- Closes the top of a wasp's thorax between its two wing roots. The thorax skin's halves go on from the sides, past the wings' steel sockets, and leave this place open.
- Datum: the centre of the opening, on the surface of the back.
- The opening is 190 mm wide and 112 mm long at the surface, with rounded corners, and narrows inward by 2° a side.
- The surrounding skin is 40 mm thick.
- Each wing has a flat seat for a flexible cover, centred 122 mm out and 43 mm down, leaning 32° outward and 5° forward. The cover's rim is an oval of 170 × 136 mm; inside it an oval of 150 × 116 mm must stay open for the moving wing.
- Under the front half of the opening, from 78 to 14 mm ahead of the datum, the wings' arms sweep a radius of 67 mm round axes that run fore and aft, 80 mm out and 111 mm down.
- Rain and sun. 20 a year.

This is a plug that has to go in last, from above, and then vanish into the back. It is moulded in the same sort of soft skin as its surroundings: foam, coated with silicone.

The sides follow the opening's 2° taper, so the plug seats as it is pushed down and the glue line closes. The top continues the curve of the back, but beside each wing seat it rises in a low bank, up to 7 mm above that curve, to carry the seat's inner edge. The underside continues the inside of the skin, 40 mm lower, and is hollowed wherever the arms need their 67 mm radius.

The two wing seats and their holes cut deep into the long sides. What remains is waisted in the middle and wider toward the front and rear ends. Those ends carry the joint to the thorax. Each wing's cover is bonded partly to this piece, so its share of the flat seat is moulded in, at the same lean as the rest.

The model, in build123d:

```python
"""Back skin.

Drawn where it sits in the whole wasp: the brief's datum lies at (0, 140, 1006). x is the wasp's left, the head points to -y, and z is up.
"""

from functools import cache
from math import cos, hypot, radians, sin
from build123d import *

X, Y, Z = Vector(1, 0, 0), Vector(0, 1, 0), Vector(0, 0, 1)
SIDES = (1, -1)  # left, right


def polar(radius, angle):
    return Vector(radius * cos(radians(angle)), radius * sin(radians(angle)))


def frame(origin, x=X, z=Z):
    return Plane(origin, x_dir=x, z_dir=z).location


THORAX_FRONT = [
    (-66, 56, 700, 845, 778, 2, 2), (-58, 114, 632, 893, 770, 2, 2.1), (-40, 166, 580, 931, 762, 2, 2.3), (-5, 203, 542, 961, 755, 2, 2.5),
    (50, 231, 514, 988, 755, 2, 2.7), (130, 249, 498, 1006, 755, 2, 2.9), (200, 251, 496, 1008, 755, 2, 3), (258, 240, 499, 996, 755, 2, 3),
]
THORAX_REAR = [
    THORAX_FRONT[-1], (315, 245, 497, 999, 755, 2, 3), (440, 226, 505, 979, 755, 2, 3), (520, 195, 540, 950, 757, 2, 2.7),
    (575, 155, 592, 918, 763, 2, 2.3), (608, 108, 648, 884, 772, 2, 2.1), (622, 52, 700, 840, 780, 2, 2),
]
THORAX_ROOM = [
    (-47, 92, 634, 862, 760, 2, 2.4), (-30, 138, 604, 894, 756, 2, 2.4), (-5, 168, 578, 923, 755, 2, 2.5), (50, 197, 549, 952, 755, 2, 2.7),
    (130, 211, 532, 966, 755, 2, 3), (200, 213, 529, 968, 755, 2, 3.1), (320, 213, 529, 968, 755, 2, 3.1), (440, 194, 536, 949, 755, 2, 3.2),
    (520, 164, 572, 919, 755, 2, 2.7), (565, 130, 618, 890, 760, 2, 2.3), (598, 70, 676, 850, 765, 2, 2.2),
]
FLANK_AT, FLANK_SIZE, FLANK_R = (172, 100, 668), (160, 220, 160), 48  # the plate over the foreleg's root
NECK = Vector(0, 20, 795)  # where the turn and nod axes cross
NECK_R = 110
NECK_FACES = (-130, -68)
WAIST = Vector(0, 570, 800)
WAIST_R = 84
WAIST_FACES = (636, 688)
WAIST_ROOM = 80
HATCH_R = 40
WING_SEAT = (139, 80, 32, 5)
WING_HOLE = (75, 58)
WING_FOLD_RIM = 10
BACK_SKIN = (Plane((0, 140, 1060), x_dir=X, z_dir=-Z), 190, 112)  # let in between the wings' sockets, which the halves pass
UCP_HEIGHT = 33.3
BRIDGE_TOP = 862
WING_AXIS = Vector(80, 0, BRIDGE_TOP + UCP_HEIGHT)
WING_SHAFT_Y = 62
ARM_ROOM = 67  # hollowed out of the foam round the arm


def sided(v, side):
    """A point or direction of the left side (1) on the right (-1)."""
    return Vector(side * v.X, v.Y, v.Z)


def both_sides(shape):
    return [shape, shape.mirror(Plane.YZ)]


def blend(keys, rows, key):
    """The row at key, on curves that pass through the given rows and never overshoot them."""
    rates = [[(v - u) / (kb - ka) for u, v in zip(a, b)] for a, b, ka, kb in zip(rows, rows[1:], keys, keys[1:])]
    slopes = [rates[0], *([2 * p * q / (p + q) if p * q > 0 else 0 for p, q in zip(a, b)] for a, b in zip(rates, rates[1:])), rates[-1]]
    k = max(i for i in range(len(rates)) if i == 0 or keys[i] <= key)
    h = keys[k + 1] - keys[k]
    t = (key - keys[k]) / h
    return [(1 + 2 * t) * (1 - t) ** 2 * a + t * (1 - t) ** 2 * h * p + t * t * (3 - 2 * t) * b + t * t * (t - 1) * h * q for a, b, p, q in zip(rows[k], rows[k + 1], slopes[k], slopes[k + 1])]


def even(rows, count):
    """Rows at even steps along the surface: a loft through uneven sections bulges."""
    run = [0]
    for a, b in zip(rows, rows[1:]):
        run.append(run[-1] + hypot(b[0] - a[0], max(abs(v - u) for u, v in zip(a[1:4], b[1:4]))))
    return [blend(run, rows, run[-1] * k / (count - 1)) for k in range(count)]


def closed_curve(points):
    return Wire([Edge.make_spline(points, periodic=True, parameters=list(range(len(points) + 1)))])


def oval(plane, half_x, half_y):
    return closed_curve([plane.from_local_coords((half_x * way.X, half_y * way.Y)) for way in (polar(1, 30 * k) for k in range(12))])


def trunk(rows, count=16, seam=180):
    """A smooth solid along y through rows as the thorax has them."""
    sections = []
    for y, half, low, high, mid, above, below in even(rows, count):
        points = []
        for k in range(24):
            way = polar(1, seam + 15 * k)
            depth, n = (high - mid, above) if way.Y > 0 else (mid - low, below)
            r = (abs(way.X) ** n + abs(way.Y) ** n) ** (-1 / n)
            points.append(Vector(half * r * way.X, y, mid + depth * r * way.Y))
        sections.append(closed_curve(points))
    return Solid.make_loft(sections)


def peg(start, way, length, d, tip=None):
    """A cylinder, or a cone that ends in the diameter tip."""
    plane = Plane(start, z_dir=way)
    return Solid.make_cone(d / 2, tip / 2, length, plane) if tip else Solid.make_cylinder(d / 2, length, plane)


def ball(centre, radius, pole=Y, seam=-X):
    return Solid.make_sphere(radius).moved(frame(centre, seam, pole))


def wing_seat(swing=0, rise=0):
    """The seat of the left wing's fold, or a plane above it that has swung up with the wing."""
    y, height, outward, forward = WING_SEAT
    return Plane(Pos(WING_AXIS + Y * y) * Rot(0, outward - swing, 0) * Pos(0, 0, height + rise) * Rot(forward, 0, 0))


@cache
def thorax_form():
    mound = Solid.make_loft([oval(wing_seat().offset(z), *(half + WING_FOLD_RIM + more for half in WING_HOLE)) for z, more in ((-24, 34), (1, -0.5))], ruled=True)
    with BuildPart() as form:
        add(trunk(THORAX_FRONT, 16))
        add(trunk(THORAX_REAR, 16))
        add(peg(NECK, -Y, NECK.Y - NECK_FACES[1], 2 * NECK_R))
        add(peg(WAIST, Y, WAIST_FACES[0] - WAIST.Y, 2 * WAIST_R))
        add(both_sides(mound))  # under the wings' folds
        with BuildPart(mode=Mode.PRIVATE) as flank:
            Box(*FLANK_SIZE)
            fillet(flank.edges(), FLANK_R)
        add(flank.part.moved(Pos(FLANK_AT)))
    return form.part


@cache
def thorax_room():
    return trunk(THORAX_ROOM, 24).fuse(ball(WAIST, WAIST_ROOM), *(peg(sided(WING_AXIS, side) + Y * WING_SHAFT_Y, Y, 64, 2 * ARM_ROOM) for side in SIDES))


def skin_plug(plane, width, length, inset=0):
    """Widest at the outside, so that what fills it goes in from there."""
    with BuildPart() as plug:
        with BuildSketch(plane):
            RectangleRounded(width - 2 * inset + 4, length - 2 * inset + 4, HATCH_R - inset)
        extrude(amount=150, taper=2)
    return plug.part


def wing_dish():
    """Cuts the seat of the wing's fold."""
    rings = [oval(wing_seat().offset(z), *(half + WING_FOLD_RIM + more for half in WING_HOLE)) for z, more in ((0, 2), (16, 18), (120, 18))]
    return Solid.make_loft(rings, ruled=True)


def wing_hole():
    """The wing's socket swings clear in it."""
    plane = wing_seat()
    with BuildPart() as cutter:
        extrude(Face(oval(plane.offset(10), *WING_HOLE)), 65, dir=-plane.z_dir)
    return cutter.part


form, plug, cutters = thorax_form(), skin_plug(*BACK_SKIN), [thorax_room(), *both_sides(wing_dish()), *both_sides(wing_hole())]
with BuildPart() as skin:
    add(plug)
    add(form, mode=Mode.INTERSECT)
    for cutter in cutters:
        add(cutter, mode=Mode.SUBTRACT)

result = skin.part
```
